- A key cap on top of a bedroom projector; a finger presses it and a switch below does the rest.
- Heights are from the circuit board's upper face.
- Switch: 5.2 mm square body, 0.9 high; 2 mm stem with its top at 1.5; 1.6 N, 0.25 mm travel. The switch returns the cap.
- Cover plate: 6.8 mm round hole, top face at 4.5. From below, a pocket surrounds the hole: 8.9 mm round, cut to 7.5 mm by two flats, mouth at 2.3, floor at 3.3.
- The cap must not fall out, turn, or hold the switch down.
- A careless hand may put 50 N on it.
- Three in each product: 300,000 a year.

A cap that is loose but captive does the job, since the switch brings its own spring. It is one small ABS moulding.

The body is 6.4 mm across, 0.2 mm clear of the hole all round, and stands 1 mm proud of the plate with a 0.7 mm rounded edge. Underneath, a 0.9 mm flange copies the pocket with 0.15 mm to spare. Its two flats stop the cap turning, and its size keeps the cap in. The flange's top is at 2.9, 0.4 mm below the pocket's floor, so tolerances cannot clamp the cap down on its switch.

A 2 mm pip stands on the stem. Under 50 N it sees 50 / 3.14 = 16 MPa, which ABS bears. A groove round the pip cores out the thick middle and leaves a 1.5 mm top, so the visible face does not sink.

CAD program (FreeCAD, mm):

```python
"""Button. Drawn from the board's face; its pip stands on the switch."""

import FreeCAD as App
import Part
from FreeCAD import Vector

RIM_Z = 24.8
TOP_Z = 27
BUTTON_D = 6.4
BUTTON_SEAT, BUTTON_LIFT = 1, 0.4  # free lift, so that no cap is held down on its switch
ROOF_Z = 21.5
CONTROL_T = 1
SWITCH_H = 1.5


def button_flange(gap, height):
    width = BUTTON_D + 0.8 + 2 * gap
    disc = Part.makeCylinder(BUTTON_D / 2 + 1.1 + gap, height)
    return disc.common(Part.makeBox(width, 12, height, Vector(-width / 2, -6, 0)))


seat, top = (z - ROOF_Z - CONTROL_T for z in (RIM_Z + BUTTON_SEAT - BUTTON_LIFT, TOP_Z + 1))
flange = button_flange(0, 0.9).translated(Vector(0, 0, seat - 0.9))

button = Part.makeCylinder(BUTTON_D / 2, top - seat, Vector(0, 0, seat))
button = button.makeFillet(0.7, [e for e in button.Edges if e.BoundBox.ZMin > top - 0.01])
pip = Part.makeCylinder(1, seat - SWITCH_H, Vector(0, 0, SWITCH_H))
groove = Part.makeCylinder(2.1, top - 1.5 - SWITCH_H, Vector(0, 0, SWITCH_H)).cut(
    Part.makeCylinder(1, top - 1.5 - SWITCH_H, Vector(0, 0, SWITCH_H))
)

cap = flange.multiFuse([button, pip]).cut(groove).removeSplitter()

result = cap
Part.show(result)
```
